Between forearm and hand a toy robot has a thick black cuff. It hides the joint and is the stop for fingers that are bent too far back. Datum: the end face of the forearm.

- The forearm ends in a flat face 60 mm across.
- The hand's round neck, 48 mm in diameter, passes through. The hand's shoulder begins 8 mm from the datum.
- The cuff should look round and full, and may be up to 66 mm across.
- A finger bent back with 10 N at its tip presses on the front face with about 100 N, 25 mm from the axis, over a width of 4.4 mm.
- It goes on from the forearm's side before the hand is fitted. No visible fastening.
- 100,000 a year, one pattern for both hands.

Forearm and hand already close the cuff in from both ends, so it needs no screw or cement. At 7.8 mm long it is simply trapped in the 8 mm gap. The bore starts at 48.2 mm and opens slightly to the front, which clears the neck and gives the tool its draft.

The outside is a bead of 3.9 mm radius, 63 mm across, on a narrower foot of about 60 mm that meets the forearm's edge.

A solid ring of that section would sink as it cooled. A groove, 6 mm deep from the hidden back face, leaves walls of roughly 1.3 to 2.7 mm. The inner wall stands right beneath the place where a finger presses. It carries the load straight into the forearm: 100/(4.4·1.6) = 14 MPa, which ABS bears.

Black ABS is moulded in its final colour, with the tool parted round the bead.

The model, in CadQuery:

```python
"""Wrist ring. A round bead on a narrow step."""

import math
import cadquery as cq

FIT = 0.1
RING_D = 63
RING_LONG = 8
PALM_R = 24


def at_angle(radius, angle, about=(0, 0)):
    return about[0] + radius * math.cos(math.radians(angle)), about[1] + radius * math.sin(math.radians(angle))


bead, top = RING_LONG / 2 - 0.1, RING_LONG - 0.1
centre = (RING_D / 2 - bead, RING_LONG / 2)
foot = at_angle(bead, -48, centre)
ring = (
    cq.Workplane("XZ")
    .moveTo(PALM_R + FIT, 0.1)
    .lineTo(PALM_R + 1.7, 0.1)
    .lineTo(PALM_R + 1.8, top - 1.8)
    .lineTo(centre[0] - 0.3, top - 1.8)
    .threePointArc((centre[0] + 0.8, top - 2.3), (centre[0] + 1.2, top - 3.3))
    .lineTo(centre[0] + 1.3, 0.1)
    .lineTo(foot[0], 0.1)
    .lineTo(*foot)
    .threePointArc(at_angle(bead, 0, centre), at_angle(bead, 90, centre))
    .lineTo(PALM_R + FIT + 0.1, top)
    .close()
    .revolve(360, (0, 0, 0), (0, 1, 0))
)

result = ring
```
